This cap closes the top of a repeating pipette over its dose dial and guides the thumb button. Heights are from the deck that it stands on, plan sizes from the button's axis.

- Deck: an egg-shaped recess, radius 19.35 at the front and 16.15 round a point 9 behind. Two screw bosses, 4.8 mm across and 3.3 high, stand 18.9 behind and 3.2 to either side, for 2.2 mm screws with 4.2 mm heads. Two hexagonal sockets, 1.44 across flats and 2.6 deep, lie 11.1 in front and 14.6 to either side.
- Dial: 32.6 mm across, 7.7 high, with a 20 mm hole in its top to centre it. Above 2.4 it narrows at 22°, to 28.3 mm at its top. A long sleeve under it, guided in the body 57 mm below the deck, keeps it upright. A detent behind lifts it with 2 N, the end of a filling, in front, with 20 N. The thumb turns it from the front, where its marks, 10.7 to 12.7 from the axis, must be seen.
- Button stem: 11.7 mm, with a key 2 mm wide reaching 6.9 behind. It slides 8.5 mm and must not turn. Its head, 19 mm across, comes down to 10.5.
- Wiped with alcohol. 20,000 a year.

The cap has to hold the dial down and still leave it open to the thumb. I mould it in ABS with sides about 1.5 mm thick that slope at 22°, which suits the thumb and leaves the tool easily.

A window 96° wide opens the front, and a scoop with a notch above it shows the marks. Inside hang two rings. The outer one centres the dial with about 0.14 mm of gap. The inner one guides the stem, with a slot for the key that narrows to 2.2 mm at the top.

Detent and filling both push the dial up, so it bears on one pad at the back, right beside the screws, with 0.2 mm of end play. A full ring could bear at the front, where no screw holds, and prise the cap up.

For the same reason the front is held by two pegs, 1.5 mm in diameter, pressed into the hexagonal sockets with 0.03 mm of grip at each flat. The screw heads sink into the cap and clamp 1.5 mm of it onto the bosses.

CAD program (FreeCAD, mm):

```python
"""Head cap."""

import FreeCAD as App
import Part
from FreeCAD import Vector
from math import atan2, cos, radians, sin, tan

DRAFT = 0.6
DECK_Z = 269.4
CAP_SCREWS, BOSS_R, BOSS_H = [(-3.2, 18.9), (3.2, 18.9)], 2.4, 3.3
CAP_PEGS = [(-14.6, -11.1), (14.6, -11.1)]
PEG_R = 0.75
PEG_L = 2.4
CAP_R, CAP_TAIL_R, CAP_TAIL_Y, CAP_H, CAP_WALL, CAP_SLOPE = 19.2, 16, 9, 10, 1.6, 22
SILL, WINDOW_ANGLE, SCOOP = 2.4, 48, 0.9
DIAL_R = 16.3
DIAL_H = 7.7
HUB_R = 10
END_PLAY = 0.2
STEM_R = 5.85
KEY_W = 2
KEY_R = 6.9
CAP_SCREW_Z = DECK_Z + BOSS_H + 1.5


def lean(height, angle=DRAFT):
    return height * tan(radians(angle))


def around(radius, azimuth):
    """A point in plan; the azimuth runs from the front by way of the right side."""
    return Vector(radius * sin(radians(azimuth)), -radius * cos(radians(azimuth)), 0)


def turned(points, arc=360, middle=180):
    """The outline (r, z) revolved about z, through an arc whose middle lies at that azimuth."""
    corners = [Vector(r, 0, z) for r, z in points]
    face = Part.Face(Part.makePolygon(corners + corners[:1]))
    face.rotate(Vector(0, 0, 0), Vector(0, 0, 1), middle - arc / 2 - 90)
    return face.revolve(Vector(0, 0, 0), Vector(0, 0, 1), arc)


def span(u0, u1, v0, v1):
    return [(u0, v0), (u1, v0), (u1, v1), (u0, v1)]


def cap_outline(inset, z=0):
    """An egg: a circle at the front and a smaller one at the back, joined by arcs."""
    radius, tail = CAP_R - inset, CAP_TAIL_R - inset
    side = (CAP_TAIL_Y**2 + radius**2 - tail**2) / (2 * (radius - tail))
    sweep = atan2(CAP_TAIL_Y, side - radius)
    right = [Vector(radius - side + side * cos(a), side * sin(a), z) for a in (0, sweep / 2, sweep)]
    left = [Vector(-p.x, p.y, z) for p in right]
    arcs = [
        Part.Arc(left[0], Vector(0, -radius, z), right[0]),
        Part.Arc(right[0], right[1], right[2]),
        Part.Arc(right[2], Vector(0, CAP_TAIL_Y + tail, z), left[2]),
        Part.Arc(left[2], left[1], left[0]),
    ]
    return Part.Wire([arc.toShape() for arc in arcs])


def cap_body(inset, height):
    top = cap_outline(inset + lean(height, CAP_SLOPE), height)
    return Part.makeLoft([cap_outline(inset), top], True, True)


def cap_room():
    """The cap's hollow, less the screw bosses."""
    height = DIAL_H + END_PLAY + 0.3
    room = cap_body(CAP_WALL, height)
    for x, y in CAP_SCREWS:
        room = room.cut(Part.makeCone(BOSS_R + 1, BOSS_R + 1.1, CAP_H, Vector(x, y, BOSS_H)))
    radius = CAP_R - CAP_WALL - 0.05
    return room.fuse(Part.makeCone(radius, radius - lean(height, CAP_SLOPE), height)).removeSplitter()


def cap_window():
    """A wedge whose sides lean in by 10 degrees."""
    height = DIAL_H + 0.15 - SILL
    corners = [Vector(0, 0, 0), around(60, -WINDOW_ANGLE), around(60, WINDOW_ANGLE), Vector(0, 0, 0)]
    face = Part.Face(Part.makePolygon(corners))
    face.translate(Vector(0, 0, SILL))
    return face.extrude(Vector(0, -lean(height, 10) / sin(radians(WINDOW_ANGLE)), height))


def cap_keyway():
    half, end, inset = KEY_W / 2 + 0.2, KEY_R + 0.9, lean(CAP_H)
    wedge = Part.makeWedge(-half, 0, -end, inset - end, inset - half, half, CAP_H, 0, 0, half - inset)
    return wedge.rotated(Vector(0, 0, 0), Vector(1, 0, 0), 90)


cap = cap_body(0, CAP_H)
cap = cap.makeFillet(3.5, [e for e in cap.Edges if e.CenterOfMass.z > CAP_H - 0.01])
cap = cap.cut(cap_room())
cap = cap.cut(cap_window())
# A scoop over the window lets the thumb at the dial, and its notch shows the setting
cap = cap.cut(turned([(STEM_R + 2, CAP_H + 0.2), (HUB_R, CAP_H - SCOOP), (CAP_R, CAP_H - SCOOP), (CAP_R, CAP_H + 0.2)], 2 * WINDOW_ANGLE - 4, 0))
for radius, arc in ((HUB_R + 3.3, 2 * WINDOW_ANGLE - 14), (HUB_R + 0.5, 34)):
    cap = cap.cut(turned(span(radius, CAP_R, DIAL_H, CAP_H), arc, 0))
# Two rings: the outer is the dial's journal, the inner guides and keys the stem
cap = cap.fuse(turned([(HUB_R - 0.5, SILL), (HUB_R - 0.2, SILL + 0.4), (HUB_R - 0.13, CAP_H - 1.5), (HUB_R - 1.4, CAP_H - 1.5), (HUB_R - 1.3, SILL)])).removeSplitter()
cap = cap.fuse(turned([(0, SILL), (STEM_R + 1.35, SILL), (STEM_R + 1.45, CAP_H - 1.5), (0, CAP_H - 1.5)])).removeSplitter()
cap = cap.cut(turned([(0, 0), (STEM_R + 0.25, 0), (STEM_R + 0.15, CAP_H), (0, CAP_H)]))
cap = cap.cut(cap_keyway())
# The dial bears up on one pad, right beside the screws, so that it doesn't prise the front
cap = cap.fuse(turned(span(HUB_R + 2.5, DIAL_R, DIAL_H + END_PLAY, CAP_H - 1), 40)).removeSplitter()
peg = turned([(0, -PEG_L), (PEG_R - 0.25, -PEG_L), (PEG_R, 0.3 - PEG_L), (PEG_R, 0), (0, 0)])
for x, y in CAP_PEGS:
    cap = cap.fuse(peg.translated(Vector(x, y, 0))).removeSplitter()
for x, y in CAP_SCREWS:
    z = CAP_SCREW_Z - DECK_Z
    cap = cap.cut(Part.makeCone(2.3, 2.4, CAP_H, Vector(x, y, z)))
    cap = cap.cut(Part.makeCylinder(1.25, 2, Vector(x, y, z - 2)))

result = cap.removeSplitter()
Part.show(result)
```
